Between a beer tap's handle and its fixed bonnet there is a gap where the lever comes out. A part is needed that covers this gap, moves with the handle and gives it a firm base. All heights are from the centre of the lever's pivot.

- Bonnet: 20.5 mm across, topped from +6.2 to +8.8 by a crown of 12 mm radius about the pivot, with a 14.4 mm opening in its top for the lever. It must never be touched in a 20° swing.
- Lever: an 11.5 mm shoulder with its face at +13.5, then an M10 x 1.5 stud, threaded from +16 up.
- Handle: its 18.5 mm foot is jammed down at +27.5.
- The part is tightened by hand and stays on when handles are changed.
- Visible, handled with wet fingers, wiped with cleaner.
- Make 30,000 a year.

The collar swings with the lever, so its underside is a hollow of 12.5 mm radius about the pivot. That keeps 0.5 mm from the bonnet's crown at every angle. The skirt reaches down to +7.8, below the crown's top, and hides the opening at rest; at full swing about 1.5 mm of it shows on one side. Its rim is only about 0.5 mm thick.

It is turned from brass CW617N and chromed. An 11.8 mm counterbore fits over the lever's shoulder and seats on its face at +13.5. The next 2.5 mm is bored clear at 10.2 mm, and the M10 thread runs from +16 to the top: 11.5 mm for the handle to lock against.

Outside, a 20.5 mm band matches the bonnet and carries a rolled diamond knurl for wet fingers. Above it the shape narrows to 12.5 mm, then flares to 18 mm under the handle's foot.

CAD program (CadQuery, mm):

```python
"""Collar."""

from math import cos, pi, radians, sin, sqrt, tan
import cadquery as cq

STUD_D = 10
RELIEF = 0.2
EDGE = 0.5
SHOULDER_D = 11.5
STUD_FROM = 13.5
KNURL_D = 20.5
COLLAR_FROM, COLLAR_KNURL_TO, COLLAR_CONE_TO, COLLAR_CONE_D, WAIST_D, FLARE_D = 7.8, 12, 13.3, 15, 12.5, 18
SKIRT_R, COUNTERBORE_TO = 12.5, 16  # hollow that rides over the bonnet's crown
HANDLE_FROM = 27.5
KNURL_TEETH, KNURL_HELIX, KNURL_DEPTH = 48, 30, 0.3
COLLAR_KNURL = (KNURL_D, COLLAR_FROM + 0.4, COLLAR_KNURL_TO - 0.1)


def on_sphere(radius, d):
    """Height above a sphere's centre at which it is d across."""
    return sqrt(radius**2 - d**2 / 4)


def knurl(d, z0, z1, crest=-0.01):
    """What a diamond knurl takes from diameter d: a ring whose inside is a field of pyramids, with their points at crest above it."""
    rows, faces = round(2 * (z1 - z0) * KNURL_TEETH * tan(radians(KNURL_HELIX)) / (pi * d)), []

    def spot(i, j):
        r = d / 2 + (-KNURL_DEPTH if (i + j) % 2 else crest)
        angle = pi * i / KNURL_TEETH
        return cq.Vector(r * cos(angle), r * sin(angle), z0 + (z1 - z0) * j / rows)

    def facet(points):
        return cq.Face.makeFromWires(cq.Wire.makePolygon(points, close=True))

    for j in range(rows):
        for i in range(2 * KNURL_TEETH):
            cell = [spot(i, j), spot(i + 1, j), spot(i + 1, j + 1), spot(i, j + 1)]
            tip, left, other_tip, right = cell[1:] + cell[:1] if (i + j) % 2 else cell
            faces += [facet([apex, left, right]) for apex in (tip, other_tip)]
    faces += [facet([spot(i, j) for i in range(2 * KNURL_TEETH)]) for j in (0, rows)]
    core = cq.Solid.makeSolid(cq.Shell.makeShell(faces))
    return cq.Workplane("XY", origin=(0, 0, z0)).circle(d / 2 + 1).extrude(z1 - z0).cut(cq.Workplane(obj=core))


seat, clear = SHOULDER_D + 0.3, STUD_D + RELIEF
skirt = (on_sphere(SKIRT_R, 2 * COLLAR_FROM), COLLAR_FROM)
collar = (
    cq.Workplane("XZ")
    .moveTo(*skirt)
    .lineTo(KNURL_D / 2, COLLAR_FROM)
    .lineTo(KNURL_D / 2, COLLAR_KNURL_TO)
    .lineTo(COLLAR_CONE_D / 2, COLLAR_CONE_TO)
    .radiusArc((WAIST_D / 2, COLLAR_CONE_TO + 3), 4)
    .lineTo(FLARE_D / 2, HANDLE_FROM - EDGE)
    .lineTo(FLARE_D / 2, HANDLE_FROM)
    .lineTo(STUD_D / 2, HANDLE_FROM)
    .lineTo(STUD_D / 2, COUNTERBORE_TO)
    .lineTo(clear / 2, COUNTERBORE_TO)
    .lineTo(clear / 2, STUD_FROM)
    .lineTo(seat / 2, STUD_FROM)
    .lineTo(seat / 2, on_sphere(SKIRT_R, seat))
    .radiusArc(skirt, SKIRT_R)
    .close()
    .revolve(360, (0, 0, 0), (0, 1, 0))
)
collar = collar.faces("<Z").edges(cq.selectors.RadiusNthSelector(-1)).chamfer(0.2)
collar = collar.cut(knurl(*COLLAR_KNURL))

result = collar
```
